Close the outer end of an unmanned aircraft's left wing panel with a smooth tip, on 60 aircraft a year. The panel ends in a flat-bottomed aerofoil of 270 mm chord, about 40 mm thick, with 1 mm skins bonded over a nose strip 8 mm deep; its last rib stands 35 mm inboard of that end, and the span limit leaves 91 mm outboard. At 3 g the air loads the tip with about 22 N, and it must stand sun, rain, -20 to +55 °C and knocks in handling.

A tip is curved both ways, which bent sheet cannot follow, and the load is small. It is powder printed in PA12 and painted; nylon also takes knocks.

It reaches 90 mm out. The leading edge sweeps back 218 mm while the trailing edge comes forward only 20 mm, so the chord shrinks from 270 to 32 mm in a rounded plan. The trailing edge is kept at least 1.4 mm thick, since a sharper one would chip.

The wall is 1.5 mm. The hollow runs out to about 70 mm and is open toward the panel, which lets the powder out; the outer end is solid. Where the hollow stops, the tip is still 27 mm thick, and the solid end weighs about 34 g; so thick a lump cools slowly and can sink or warp. Before the tip is made, the hollow should be carried on to about 83 mm with the same wall, which also saves about 20 g. A spigot 14 mm long fits between the skins behind the nose strip, with 0.15 mm for adhesive. It stops well short of the last rib.

The model, in CadQuery:

```python
"""Left wing tip.

The origin is on the leading edge at the panel's root: X runs outboard, and the panel ends at X = 1378; Y runs aft and Z up.
"""

import cadquery as cq
from math import acos, atan2, cos, degrees, hypot, radians, sin, sqrt, tan

BOND = 0.05
SKIN_BOND = 0.15
CHORD = 400
PANEL_LENGTH = 1378
TIP_CHORD = 270
WING_UPPER = ((9, 50), (50, 40), (62, 28), (165, 12), (450, None))  # tangent arcs: radius at CHORD, slope where each ends
WING_LOWER = ((5.5, 45), (20, 28), (45, 14), (115, None))
PANEL_WALL = 1.0
WING_EDGE = 1.6
NOSE_STRIP, EDGE_STRIP = 8, (1, 4)  # spruce mouldings between the skins: the nose's depth; the trailing wedge's thin and thick edge
TIP_ROWS = ((0, 0, 270), (20, 4, 268), (38, 14, 266), (54, 34, 264), (69, 68, 261), (80, 118, 257), (87, 175, 253), (90, 218, 250))  # out, leading, trailing
TIP_WALL, TIP_EDGE, SPIGOT = 1.5, 0.7, 14


def sind(angle):
    return sin(radians(angle))


def cosd(angle):
    return cos(radians(angle))


def tand(angle):
    return tan(radians(angle))


def spaced(start, end, steps):
    return [start + (end - start) * k / steps for k in range(steps + 1)]


def faired(rows, at):
    """A table's sizes at a station, on curves through its rows that never overshoot them."""
    k = min(max(sum(row[0] <= at for row in rows) - 1, 0), len(rows) - 2)
    step, t = rows[k + 1][0] - rows[k][0], (at - rows[k][0]) / (rows[k + 1][0] - rows[k][0])

    def rate(j, i):
        p, q = ((rows[m + 1][i] - rows[m][i]) / (rows[m + 1][0] - rows[m][0]) for m in (max(j - 1, 0), min(j, len(rows) - 2)))
        return 2 * p * q / (p + q) if p * q > 0 else 0

    return [(1 + 2 * t) * (1 - t) ** 2 * rows[k][i] + t * (1 - t) ** 2 * step * rate(k, i) + t * t * (3 - 2 * t) * rows[k + 1][i] + t * t * (t - 1) * step * rate(k + 1, i)
            for i in range(1, len(rows[0]))]


def faired_rows(rows, steps):
    """The table with so many steps from each row to the next."""
    stations = [at for a, b in zip(rows, rows[1:]) for at in spaced(a[0], b[0], steps)[:-1]] + [rows[-1][0]]
    return [(at, *faired(rows, at)) for at in stations]


def lofted(sections, ruled=False):
    return cq.Workplane(obj=cq.Solid.makeLoft([section.val() for section in sections], ruled))


def rear_slope(arcs, edge):
    """Of the straight line that runs on from a flank's last arc to the trailing edge."""
    y, z, slope = 0, 0, 90
    for radius, end in arcs:
        cy, cz = y + radius * sind(slope), z - radius * cosd(slope)
        if end is None:
            return degrees(acos(radius / hypot(CHORD - cy, edge - cz)) - atan2(CHORD - cy, edge - cz))
        y, z, slope = cy - radius * sind(end), cz + radius * cosd(end), end


class Surface:
    """A straight-tapered flying surface: X along its span, Y aft, Z up from the plane of its chords."""

    def __init__(self, chords, leading, edge=WING_EDGE, nose_scale=1):
        self.chords = chords
        self.leading = leading
        self.edge = edge  # half the trailing edge's thickness at CHORD
        self.nose_scale = nose_scale

    def chord(self, x):
        return self.chords[0] + (self.chords[1] - self.chords[0]) * x / PANEL_LENGTH

    def nose(self, x):
        return self.leading[0] + (self.leading[1] - self.leading[0]) * x / PANEL_LENGTH

    def tail(self, x):
        return self.nose(x) + self.chord(x)

    def circles(self, x, side):
        """Centre, radius and the two slopes of each arc of one flank; a straight line runs on from the last to the trailing edge.

        The first two arcs are the same all along the span, so that one moulding fits; the others shrink with the chord and keep their slopes, so that a flat sheet fits.
        """
        arcs = WING_UPPER if side > 0 else WING_LOWER
        slopes = (90, *(end for _, end in arcs[:-1]), rear_slope(arcs, self.edge))
        rise = [radius * (cosd(end - slopes[-1]) - cosd(start - slopes[-1])) for (radius, _), start, end in zip(arcs, slopes, slopes[1:])]
        k = (sum(rise) * self.chord(x) / CHORD - sum(rise[:2]) * self.nose_scale) / sum(rise[2:])
        y, z, out = self.nose(x), 0, []
        for (radius, _), start, end in zip(arcs, slopes, slopes[1:]):
            radius *= self.nose_scale if len(out) < 2 else k
            cy, cz = y + radius * sind(start), z - radius * cosd(start)
            out.append((cy, cz, radius, start, end))
            y, z = cy - radius * sind(end), cz + radius * cosd(end)
        return out

    def height(self, x, y, side, inset=0):
        for cy, cz, radius, _, end in self.circles(x, side):
            if y <= cy - (radius - inset) * sind(end):
                return side * (cz + sqrt((radius - inset) ** 2 - (y - cy) ** 2))
        return side * (cz + (radius - inset) / cosd(end) + (y - cy) * tand(end))

    def flank(self, x, side, inset=0):
        return [tuple((cy - (r - inset) * sind(a), side * (cz + (r - inset) * cosd(a))) for a in (start, (start + end) / 2, end))
                for cy, cz, r, start, end in self.circles(x, side)]

    def thin_at(self, x, inset, thickness):
        """How far aft the room between the skins is still so thick."""
        near, far = (self.height(x, self.tail(x) - d, 1, inset) - self.height(x, self.tail(x) - d, -1, inset) for d in (0, 1))
        return self.tail(x) - (thickness - near) / (far - near)

    def section(self, x, inset=0, end=None):
        """The aerofoil, or the room inside it, as far back as end or as it is 2 thick."""
        end = end or (self.thin_at(x, inset, 2) if inset else self.tail(x))
        upper, lower = self.flank(x, 1, inset), self.flank(x, -1, inset)
        outline = cq.Workplane("YZ", origin=(x, 0, 0)).moveTo(*upper[0][0])
        for _, middle, rear in upper:
            outline = outline.threePointArc(middle, rear)
        outline = (
            outline.lineTo(end, self.height(x, end, 1, inset))
            .lineTo(end, self.height(x, end, -1, inset))
            .lineTo(*lower[-1][2])
        )
        for front, middle, _ in reversed(lower):
            outline = outline.threePointArc(middle, front)
        return outline.close()


PANEL = Surface((CHORD, TIP_CHORD), (0, 0))


def spigot(surface, x):
    """What a printed end fitting sticks into the skins at x."""
    inside = PANEL_WALL + SKIN_BOND
    end = surface.thin_at(x, inside, EDGE_STRIP[1]) - SKIN_BOND
    nose = (
        cq.Workplane("YZ", origin=(x, surface.nose(x), 0))
        .rect(2 * (NOSE_STRIP + SKIN_BOND), CHORD)
        .extrude(-SPIGOT)
    )
    return surface.section(x, inside, end).extrude(-SPIGOT).cut(nose)


def make_left_wing_tip():
    def foil(front, chord):
        return Surface((chord, chord), (front, front), max(WING_EDGE, TIP_EDGE * CHORD / chord), chord / TIP_CHORD)

    rows = [(PANEL_LENGTH + BOND + out, foil(front, back - front)) for out, front, back in faired_rows(TIP_ROWS, 3)]
    root, root_foil = rows[0]
    neck = [root_foil.section(root + out, PANEL_WALL + TIP_WALL) for out in (-SPIGOT - 1, TIP_WALL)]
    hollow = lofted(neck + [foil.section(x - TIP_WALL, TIP_WALL) for x, foil in rows[1:14:2]], True)
    return lofted([foil.section(x) for x, foil in rows]).union(spigot(PANEL, root)).cut(hollow)


result = make_left_wing_tip()
```
